Lamp and light cables run along the front of an overhead beam, and they need a trough. The run is 2,600 mm long. Our press brake folds 2 m, so it will be two equal pieces, 24 a year.

Datum is the beam's top front edge; y is positive to the rear. The beam is 100 mm deep, and its top has 10 mm slots for M8 nuts at y 25 and 75. At one end of the run, a corner plate with its screw heads stands 16 mm proud of the beam's front face, right up to its top. The trough has to pass in front of it.

Leave room for a bundle of 100 × 60 mm, with cables laid in from above. Nothing below may be drilled. Indoors, out of reach, no load but the cables.

Each piece is 1,300 mm long, half the run, and well within the brake. It is 2 mm DC01, laser-cut and folded, then painted.

A flange lies on the beam and takes five M8 screws, 250 mm apart, in the front slot. From there the sheet drops 19 mm in front of the beam, which clears the 16 mm screw heads by 3 mm. The floor is 85 mm below the beam's top, and the trough is 128 mm wide inside, so the bundle fits. It is open above. The front wall stands 140 mm above the beam.

One piece weighs about 10.4 kg, with its centre 89 mm in front of the beam. A full bundle adds about 12 kg, at 1.5 kg a litre, 85 mm in front. Together they tip the trough about the beam's edge with 102 × 89 + 118 × 85 = 19,100 N mm. Only the screws hold it down, 25 mm behind that edge, and each 13 mm head draws on a strip of flange about 13 + 2 × 25 = 63 mm wide. Two screws would leave the flange bent by 19,100 / (2 × 63 × 2²/6) = 227 MPa, and DC01 may yield from 140 MPa.

So there are five. They bring the stress down to 19,100 / (5 × 63 × 2²/6) = 91 MPa, and 2 mm is then enough.

The model, in CadQuery:

```python
"""Cable duct.

Here x runs to the rear (the brief's y), y up and z along the beam. The origin is on the beam's top front edge, at the middle of the piece's length.
"""

import cadquery as cq

CLEAR = {8: 9}
SLOT_PITCH = 50
DUCT_L = 1300
DUCT_T = 2
DUCT_LINE = [(-150, 140), (-150, -85), (-20, -85), (-20, 1), (50, 1)]
DUCT_SCREWS = [-500, -250, 0, 250, 500]  # with only two, a full bundle would bend the flange for good


def folded(line, mitres, thick, length):
    """Sheet bent along a line through its middle; the inside radius is one thickness."""
    upper = [(x + i * thick / 2, y + j * thick / 2) for (x, y), (i, j) in zip(line, mitres)]
    lower = [(x - i * thick / 2, y - j * thick / 2) for (x, y), (i, j) in zip(line, mitres)]
    piece = (
        cq.Workplane("XY")
        .workplane(offset=-length / 2)
        .polyline(lower + upper[::-1])
        .close()
        .extrude(length)
    )
    inside = [upper[1], upper[2], lower[3]]
    outside = [lower[1], lower[2], upper[3]]
    for corners, radius in ((inside, thick), (outside, 2 * thick)):
        for x, y in corners:
            piece = piece.edges("|Z").edges(cq.selectors.NearestToPointSelector((x, y, 0))).fillet(radius)
    return piece


duct = folded(DUCT_LINE, [(1, 0), (1, 1), (-1, 1), (-1, 1), (0, 1)], DUCT_T, DUCT_L)
screw_holes = (
    cq.Workplane("XZ", origin=(0, DUCT_T, 0))
    .pushPoints([(SLOT_PITCH / 2, z) for z in DUCT_SCREWS])
    .circle(CLEAR[8] / 2)
    .extrude(DUCT_T)
)

result = duct.cut(screw_holes)
```
